Requirements for a small servo's output shaft, which carries the steering horn. Heights are in mm from the lower face of the brass wheel that drives it.

- Horn: 25-tooth spline, 5.9 over the tips, from 9.2 to 11.8; M2.5 screw, thread 6 deep.
- Wheel: bore 4.1 from 0 to 3.6, then a 4.3 bore through a hub ending at 8.4. It passes 0.44 N m to the shaft, and the hub runs in the upper bearing.
- Lower bearing: plain 4.0 hole from -4.6 to 0.
- Angle sensor: a plastic sleeve with a 2.0 bore takes the lower end, from -6.6 to -4.6, without slip.
- The shaft enters the wheel from above.
- The horn pulls sideways with 22 N and is pushed on with 100 N.

Production is 200,000 a year.

Drawn brass rod with the spline already on it saves cutting 25 teeth on every shaft. Every other outside diameter is turned below the spline's roots in one chucking.

From below there is a 2.08 mm knurled stub for the sensor's sleeve, a 3.95 mm foot for the plain bearing, and a 4.18 mm knurl for the wheel. A 4.29 mm pilot follows, guided by the hub. The diameters grow upward, so the shaft drops in from above. A 5 mm neck under the spline lands on the hub's end, and that shoulder, rather than the knurl, takes the 100 N push.

The knurl is 0.08 mm tight. It carries 440 / 2.05 = 215 N over about 42 mm², or 5 MPa in shear. The pilot is weakest where the M2.5 thread hollows it, and sees about 32 MPa in torsion at stall, which is low for brass C360.

The model, in CadQuery:

```python
"""Output shaft, standing on its lower end at z = 0; the wheel's lower face is at z = 6.6.

The named heights (DECK_Z, SPLINE_Z and so on) are from the servo's base, where that face is at 20.8.
"""

import math
import cadquery as cq

ROOF_Z = 28.8
RELIEF_H = 0.3
DECK_Z = 18
PLAY = 0.05
LEAD_IN = 0.3
RUN, END_FLOAT = 0.2, 0.15  # least gap between a wheel and what it passes, and each gear's axial play
GAP = RUN + END_FLOAT  # above a wheel, so that RUN is left when it floats up
WHEEL_1_T = 1
WHEEL_2_T = 0.9
WHEEL_4_T = 3.6
WHEEL_1_Z = DECK_Z + RUN
WHEEL_2_Z = WHEEL_1_Z + WHEEL_1_T + GAP
WHEEL_4_Z = WHEEL_2_Z + WHEEL_2_T + GAP
KNURL_PRESS = 0.08
BREAK = 0.1
SPLINE_D, SPLINE_ROOT_D, SPLINE_TEETH = 5.9, 5.3, 25  # mates with a 25T (Futaba pattern) horn
SPLINE_Z, TIP_Z, GROOVE_D = 30, 32.6, 5
HORN_THREAD = 2.5
HORN_DEPTH = 6
HORN_CORE = 2.05
HORN_DRILLED = 7.5
HORN_SINK = 2.9
FOOT_Z = 16.2
FOOT_BORE = 4
SEAT_D, HUB_BORE, HUB_PLAY = 4.1, 4.3, 0.01  # the wheel's bore takes the knurl; its hub only pilots the shaft
STUB_L = 2
POT_SHAFT_D = 2
BOSS_Z = ROOF_Z + RELIEF_H
WHEEL_4_TOP = WHEEL_4_Z + WHEEL_4_T
FOOT_D = FOOT_BORE - PLAY
HUB_TOP = BOSS_Z + BREAK
STUB_Z = FOOT_Z - STUB_L


def polar(radius, angle):
    return radius * math.cos(angle), radius * math.sin(angle)


def spline_outline():
    """Vee teeth with a land at tip and root."""
    step = 2 * math.pi / SPLINE_TEETH
    tooth = ((SPLINE_D, -0.07), (SPLINE_D, 0.07), (SPLINE_ROOT_D, 0.43), (SPLINE_ROOT_D, 0.57))
    return [polar(d / 2, (k + a) * step) for k in range(SPLINE_TEETH) for d, a in tooth]


def turned(points):
    """Turned shape from the radius and height of its half section, revolved about Z."""
    return cq.Workplane("XZ").polyline(points).close().revolve(360, (0, 0, 0), (0, 1, 0))


STUB_D, KNURL_D = POT_SHAFT_D + KNURL_PRESS, SEAT_D + KNURL_PRESS
SHAFT_STEPS = [(d, z - STUB_Z) for d, z in [
    (STUB_D - 2 * RUN, STUB_Z), (STUB_D, STUB_Z + LEAD_IN), (STUB_D, FOOT_Z),
    (FOOT_D - 2 * RUN, FOOT_Z), (FOOT_D, FOOT_Z + RUN), (FOOT_D, WHEEL_4_Z),
    (KNURL_D, WHEEL_4_Z + LEAD_IN), (KNURL_D, WHEEL_4_TOP + RUN),
    (HUB_BORE - HUB_PLAY, WHEEL_4_TOP + RUN + LEAD_IN), (HUB_BORE - HUB_PLAY, HUB_TOP),
    (GROOVE_D, HUB_TOP), (GROOVE_D, SPLINE_Z)]]

# cut from drawn spline rod, so the journal, which is larger than the spline's root, is the wheel's hub
length = TIP_Z - STUB_Z
shaft = turned([(0, 0), *[(d / 2, z) for d, z in SHAFT_STEPS], (0, SPLINE_Z - STUB_Z)])
spline = (
    cq.Workplane("XY", origin=(0, 0, SPLINE_Z - STUB_Z))
    .polyline(spline_outline()).close()
    .extrude(TIP_Z - SPLINE_Z)
)
tip_chamfer = turned([(SPLINE_D / 2 - RUN, length), (SPLINE_D / 2 + RUN, length - 2 * RUN), (SPLINE_D / 2 + RUN, length)])

# thread for the horn screw
bottom = length - HORN_DRILLED
horn_hole = turned([(0, bottom - 0.3 * HORN_CORE), (HORN_CORE / 2, bottom), (HORN_CORE / 2, length - HORN_DEPTH),
                    (HORN_THREAD / 2, length - HORN_DEPTH), (HORN_THREAD / 2, length - (HORN_SINK - HORN_THREAD) / 2),
                    (HORN_SINK / 2, length), (0, length)])

result = shaft.union(spline).cut(tip_chamfer).cut(horn_hole)
```
